- Job: one of two parallel side members of a rocking drive axle, 300 mm apart inside. They carry a cart's front end to its two wheels.
- Datum: the pivot axis, in the middle. The axle rocks 1.5° each way.
- Pivot: a flanged bush with an 80 mm seat, 30 long.
- Wheels: 800 to each side. At crane set-down each pushes up with 88 kN, shared by both members.
- Ends: joined to bearing plates whose inner faces are at 675.
- Gear units are raised from below. Their necks, up to 156 across, lie 320 to each side and 74 below.
- Frame beams pass overhead from 545 to 665, underside 28 above the axis. Stops under them have their faces at 22 and outer edges at 649, and must be met at full tilt.
- Deck underside: 188 above.
- Cable conduits, 48 across, cross over the members at 500 to each side, underside 140 above the axis.
- Sheet guards fix with M8 at 460 and 620, 180 below the axis.
- 120 a year.

Everything is decided at the gear necks. The units come up from below, so each neck needs a notch open downward, 164 wide, and only 157 mm of plate remains above it. There each member carries 44 kN x 480 mm = 21 kNm. At 30 mm thick the section has 123 cm³ and sees 171 MPa, which S355 bears.

The middle rises to 165 above the axis to gain that height, then steps down so the ends pass under the frame beams. Their top edge is 5 above the axis; at 1.5° it has risen to 22 at the stop's outer edge. The step has 30 mm radii, and its shoulder slopes to clear the conduits, by 12 mm at full tilt.

I flame cut the outline from plate and bore the 80 mm bush seat afterwards, because a flame-cut hole won't hold a pressed bush. The guards' M8 threads go straight into the plate. Four small holes round the bore hold it on the machine table.

The model, in build123d:

```python
"""Rocker plate.

x runs across the cart from its middle, and y up from the floor, so the pivot axis lies at (0, 350). The inner face lies on z = 0.
"""

import math
from build123d import *

WHEEL_R = 250
CLAMP_HOLE = 6.6  # holds a piece on the machine's table
PIVOT_Z = 350
ROCKER_T = 30
ROCKER_TOP = 515
ROCKER_BELLY = 230
ROCKER_FLOOR = 130
ROCKER_END_TOP = 355
ROCKER_NECK = 533
ROCKER_NOTCH = 164
ROCKER_SHOULDER = 430
ROCKER_CLAMPS = (300, 160)
MOUNT_IN = 675
PIVOT_BUSH_D = 80
REDUCER_Y = 320
INPUT_Z = 26
GUARD_SCREW_YS = (460, 620)
GUARD_SCREW_Z = 170
CUT = Mode.SUBTRACT


def hole_edges(part, d, z):
    """The circular edges of this diameter at that z, wherever they lie."""
    return [e for e in part.edges().filter_by(GeomType.CIRCLE) if abs(2 * e.radius - d) < 0.005 and abs(e.arc_center.Z - z) < 0.005]


def corners(sketch, *points):
    """The sketch's vertices at these places."""
    return [v for v in sketch.vertices() for p in points if math.dist((v.X, v.Y), p) < 0.01]


def mirrored(half):
    """A whole outline from its right half."""
    return [*half, *[(-y, z) for y, z in reversed(half)]]


# Its ends pass under the front beams, and it is notched from below for the reducers' necks.
neck = [(ROCKER_NECK, ROCKER_END_TOP), (ROCKER_NECK, ROCKER_SHOULDER), (ROCKER_SHOULDER, ROCKER_TOP)]
with BuildPart() as piece:
    with BuildSketch() as sketch:
        Polygon(*mirrored([(REDUCER_Y, ROCKER_BELLY), (REDUCER_Y, ROCKER_FLOOR), (MOUNT_IN, ROCKER_FLOOR), (MOUNT_IN, ROCKER_END_TOP), *neck]), align=None)
        fillet(corners(sketch, *mirrored(neck)), 30)
        with Locations((-REDUCER_Y, WHEEL_R + INPUT_Z), (REDUCER_Y, WHEEL_R + INPUT_Z)):
            Circle(ROCKER_NOTCH / 2, mode=CUT)
            Rectangle(ROCKER_NOTCH, WHEEL_R, align=(Align.CENTER, Align.MAX), mode=CUT)
        with Locations((0, PIVOT_Z)):
            Circle(PIVOT_BUSH_D / 2, mode=CUT)
            with GridLocations(*ROCKER_CLAMPS, 2, 2):
                Circle(CLAMP_HOLE / 2, mode=CUT)
        with Locations(*[(side * y, GUARD_SCREW_Z) for side in (-1, 1) for y in GUARD_SCREW_YS]):
            Circle(4, mode=CUT)
    extrude(amount=ROCKER_T)
    chamfer(hole_edges(piece, PIVOT_BUSH_D, ROCKER_T), 1)

result = piece.part
```
